Needed: the link between a force sensor and a length adjuster in a gun's closing rod, 60 a year. The rod is pushed with 8 kN at each weld.

Datum is the sensor's shoulder, with the rod's line pointing up. From the shoulder rises an M20 x 2.5 stud, 30 mm long; this joint is tightened once and stays. The adjuster is a sleeve with an M20 x 2.5 thread 40 mm deep. Its lower end stands at 116 mm in the middle setting and moves 10 mm either way. A thin lock nut, 10 mm high, secures it from below.

With the gun shut, side walls flank the rod up to about 72 mm; as it opens, the rod sinks deeper between them, so the nut is set with the gun shut. The fitter must reach the lock nut with a spanner above them, and hold your part still with a second one. Workshop air, some damp.

The walls decide the proportions. A hexagon body 86 mm long ends about 14 mm above them, so a 30 mm spanner can hold it there while another turns the nut.

Hexagon bar of 42CrMo4, 30 mm across flats, brings those flats from stock; only the ends are machined. The lower end is tapped M20, 38 mm deep, so the 30 mm stud never bottoms and the faces pull up tight.

The upper stud is M20 and ends at 142 mm. In the middle setting 26 mm of it is in the sleeve. At the long end 16 mm remains, and at the short end 36 mm, still inside the 40 mm thread, with the nut clear of the hexagon. A relief of 16.4 mm diameter, 5 mm long, gives the thread a run-out. It is the weakest section: 8,000 N / 211 mm² = 38 MPa. The steel stays bare, and a film of oil keeps the damp off.

The part in FreeCAD (millimetres):

```python
"""Push rod. It is screwed tight on the force sensor, and lifts the adjuster above the side walls."""

import math

import FreeCAD as App
import Part
from FreeCAD import Vector

ROD_THREAD = 20
ROD_AF = 30
SENSOR_S = (48, 95, 140, 170)
PUSH_ROD_S = (226, 282)


def hexagon(across):
    r = across / 2 / math.cos(math.radians(30))
    corners = [Vector(r * math.cos(math.radians(a)), r * math.sin(math.radians(a)), 0) for a in range(0, 360, 60)]
    return Part.Face(Part.makePolygon(corners + corners[:1]))


def rod_z(d, z0, z1):
    return Part.makeCylinder(d / 2, z1 - z0, Vector(0, 0, z0))


PUSH_ROD_BODY, PUSH_ROD_L = (s - SENSOR_S[2] for s in PUSH_ROD_S)
PUSH_ROD_TAP, PUSH_ROD_RELIEF = 38, (16.4, PUSH_ROD_BODY, PUSH_ROD_BODY + 5)

body = hexagon(ROD_AF).extrude(Vector(0, 0, PUSH_ROD_BODY))
relief = rod_z(*PUSH_ROD_RELIEF)
stud = rod_z(ROD_THREAD, PUSH_ROD_RELIEF[2], PUSH_ROD_L - 1.5)
tip = Part.makeCone(ROD_THREAD / 2, ROD_THREAD / 2 - 1.5, 1.5, Vector(0, 0, PUSH_ROD_L - 1.5))

rod = body.multiFuse([relief, stud, tip]).removeSplitter()
rod = rod.cut(rod_z(ROD_THREAD, 0, PUSH_ROD_TAP))

result = rod
Part.show(result)
```
